This part is fixed to an outside wall first, with anchors up to M6; a 22 kg inverter is then lowered onto it by someone who can't see it. The unit may come down 10 mm to either side and must neither catch nor miss.

Millimetres from the wall's face, on the centre line at the seat's height, y up. The unit carries a 2 mm steel tongue, 3 to 5 from the wall and 176 wide, with level shoulders at y=0. Below them a central nose, 66 wide, narrows to 44 at y=-16. It leans 15° away from the wall, so that it rides over the bracket's upper edge; its tip lies 6.7 to 8.6 from the wall. Above y=26 the tongue's plate lies 9 from the wall. Its ears have slots of 9×6.5 at (±128,136), also 9 from the wall, for M5 locking screws driven from the front. The unit's back lies 11 from the wall.

Design load, four times the weight: 865 N down and 330 N away from the wall. Everything stays behind the unit: x ±180, y up to 156. It lasts 15 years in the rain. Yearly need: 60,000.

Seat, anchors and lock points all come out of one 2 mm sheet, stamped in a progressive die and coated. The sheet is S355MC, a strong steel for cold forming: the hooks are bent to an inside radius of 1 mm, which it takes in 2 mm sheet.

Two hooks, 44 wide, are formed out of the plate and carry the shoulders. The gap of 68 between them takes the nose and catches its 44 mm tip from 12 mm to either side. Their pockets are 4 mm deep for the 2 mm tongue, and their tops flare by 25° to lead it in.

At each hook's foot, (432 N × 3 + 165 N × 20) / 29.3 mm³ gives 157 MPa. DC01, a softer sheet, can yield at 140, which the hooks would reach at 89% of the full load. S355MC yields at 355 or above, more than twice the stress; the full load is still to be tested.

The lock nuts sit under two arched fingers, 28 mm beside the tongue's way down. Their ramps shed whatever is set on them. S355MC can be as hard as HRB 85, and clinch nuts of 304 stainless steel hold only in sheet up to HRB 70. So the nuts' designer is asked for M5 clinch nuts of the same size in precipitation-hardened stainless steel, which hold in sheet up to HRB 90.

Three slots of 14 × 7 take the M6 anchors.

CAD program (CadQuery, mm):

```python
"""Wall bracket. Here y is up and z points away from the wall; the seat is at y=84 and the wall's face at z=-185.
The unit's tongue stands in two flared hooks that are formed out of the plate, and nothing else stands in its way down.
The lock screws' nuts sit under two arched fingers, 28 to the sides of that way; their ramps shed whatever is set down on them."""

import math
import cadquery as cq

DEPTH = 195
COVER_HIGH = 12
SHROUD_BACK = -174
STEEL, STEEL_BEND, STEEL_CORNER = 2, 3, 5  # S355MC: the hooks' feet see 157 MPa, and DC01 can yield at 140
WALL_FACE = COVER_HIGH - DEPTH - STEEL  # the bracket's plate lies behind the unit's own depth
HANGER_FOOT = 84
BRACKET_WIDE, BRACKET_BODY, BRACKET_FOOT, BRACKET_ARM = 280, 200, 46, 40
HOOK_X, HOOK_WIDE, HOOK_OUT, HOOK_HIGH, HOOK_BEND, HOOK_FLARE, FLARE_ANGLE = (-56, 56), 44, 8, 12, 1, 6, 25
FINGER_WIDE = 24
FINGER_CREST = 20
LOCK_Y = 220
LOCK_NUT = (5, 8.7, 6.4)
LOCKS = [(s * (BRACKET_WIDE - FINGER_WIDE) / 2, LOCK_Y) for s in (-1, 1)]
PLATE_WINDOW = (124, 50, 10)
BRACKET_WINDOW_Y = 143
HOOK_WINDOW = (50, 76, 109)
ANCHOR_SLOT = (14, 7)
ANCHORS = [(-125, 170), (125, 170), (0, 56)]  # M6 wall anchors


def bent(x, points, thick, radius):
    """The section of a bent sheet along its middle line."""
    points = [cq.Vector(*point) for point in points]
    ways = [(b - a).normalized() for a, b in zip(points, points[1:])]
    normals = [cq.Vector(-way.y, way.x) * (thick / 2) for way in ways]

    # the ends of the straight lengths, each with the way to the sheet's face
    ends = [(points[0], normals[0])]
    for i, corner in enumerate(points[1:-1]):
        reach = (radius + thick / 2) * math.tan(ways[i].getAngle(ways[i + 1]) / 2)
        ends.append((corner - ways[i] * reach, normals[i]))
        ends.append((corner + ways[i + 1] * reach, normals[i + 1]))
    ends.append((points[-1], normals[-1]))

    outline = [p + n for p, n in ends] + [p - n for p, n in reversed(ends)]
    section = cq.Workplane("YZ", origin=(x, 0, 0)).moveTo(outline[0].x, outline[0].y)
    for i, p in enumerate(outline[1:], 1):
        if i % 2 or i == len(ends):
            section = section.lineTo(p.x, p.y)
        else:
            section = section.tangentArcPoint((p.x, p.y), relative=False)
    return section.close()


HANGER_FACE = SHROUD_BACK - STEEL
PLATE_Z = WALL_FACE + STEEL / 2
HOOK_Z = WALL_FACE + HOOK_OUT - STEEL / 2
CREST_Z = HANGER_FACE - STEEL / 2
ARM_LOW, ARM_HIGH = (ANCHORS[0][1] + s * BRACKET_ARM / 2 for s in (-1, 1))


def slanted(y, z, long, angle):
    return y + long * math.cos(math.radians(angle)), z + long * math.sin(math.radians(angle))


HOOK_PATH = [(HOOK_WINDOW[1] - 2, PLATE_Z), (HANGER_FOOT - STEEL / 2, PLATE_Z), (HANGER_FOOT - STEEL / 2, HOOK_Z),
             (HANGER_FOOT + HOOK_HIGH, HOOK_Z), slanted(HANGER_FOOT + HOOK_HIGH, HOOK_Z, HOOK_FLARE, FLARE_ANGLE)]
FINGER_PATH = [(ARM_HIGH - 2 * STEEL_CORNER, PLATE_Z), (LOCK_Y - FINGER_CREST / 2 - CREST_Z + PLATE_Z, PLATE_Z), (LOCK_Y - FINGER_CREST / 2, CREST_Z),
               (LOCK_Y + FINGER_CREST / 2, CREST_Z), (LOCK_Y + FINGER_CREST / 2 + CREST_Z - PLATE_Z, PLATE_Z)]
BRACKET_SIDE = [(wide / 2, y) for wide, y in ((BRACKET_BODY, BRACKET_FOOT), (BRACKET_BODY, ARM_LOW), (BRACKET_WIDE, ARM_LOW), (BRACKET_WIDE, ARM_HIGH))]


def both_sides(half):
    return half + [(-x, y) for x, y in half[::-1]]


def windows(places, wide, high, corner):
    """Rounded windows through the plate."""
    return (
        cq.Workplane("XY", origin=(0, 0, WALL_FACE))
        .pushPoints(places)
        .box(wide, high, STEEL, centered=(True, True, False))
        .edges("|Z")
        .fillet(corner)
    )


wide, y0, y1 = HOOK_WINDOW
bracket = (
    cq.Workplane("XY", origin=(0, 0, WALL_FACE))
    .polyline(both_sides(BRACKET_SIDE))
    .close()
    .extrude(STEEL)
    .edges("|Z")
    .fillet(STEEL_CORNER)
    .pushPoints(ANCHORS)
    .slot2D(*ANCHOR_SLOT)
    .cutThruAll()
    .cut(windows([(0, BRACKET_WINDOW_Y)], *PLATE_WINDOW))
    .cut(windows([(x, (y0 + y1) / 2) for x in HOOK_X], wide, y1 - y0, 1))
)
for x in HOOK_X:
    bracket = bracket.union(bent(x, HOOK_PATH, STEEL, HOOK_BEND).extrude(HOOK_WIDE / 2, both=True))
for x, _ in LOCKS:
    bracket = bracket.union(bent(x, FINGER_PATH, STEEL, STEEL_BEND).extrude(FINGER_WIDE / 2, both=True))
    inner_corner = (x - math.copysign(FINGER_WIDE / 2, x), ARM_HIGH, PLATE_Z)
    bracket = bracket.edges("|Z").edges(cq.selectors.NearestToPointSelector(inner_corner)).fillet(STEEL_CORNER)

# The edges that go through the steel's thickness, at the fingers' tips
bracket = (
    bracket.edges()
    .filter(lambda edge: abs(edge.Length() - STEEL) < 0.01 and edge.Center().y > LOCK_Y + FINGER_CREST / 2 + STEEL_BEND)
    .fillet(STEEL)
)
bracket = (
    bracket.copyWorkplane(cq.Workplane("XY", origin=(0, 0, HANGER_FACE)))
    .pushPoints(LOCKS)
    .hole(LOCK_NUT[2], STEEL)
)

result = bracket
```
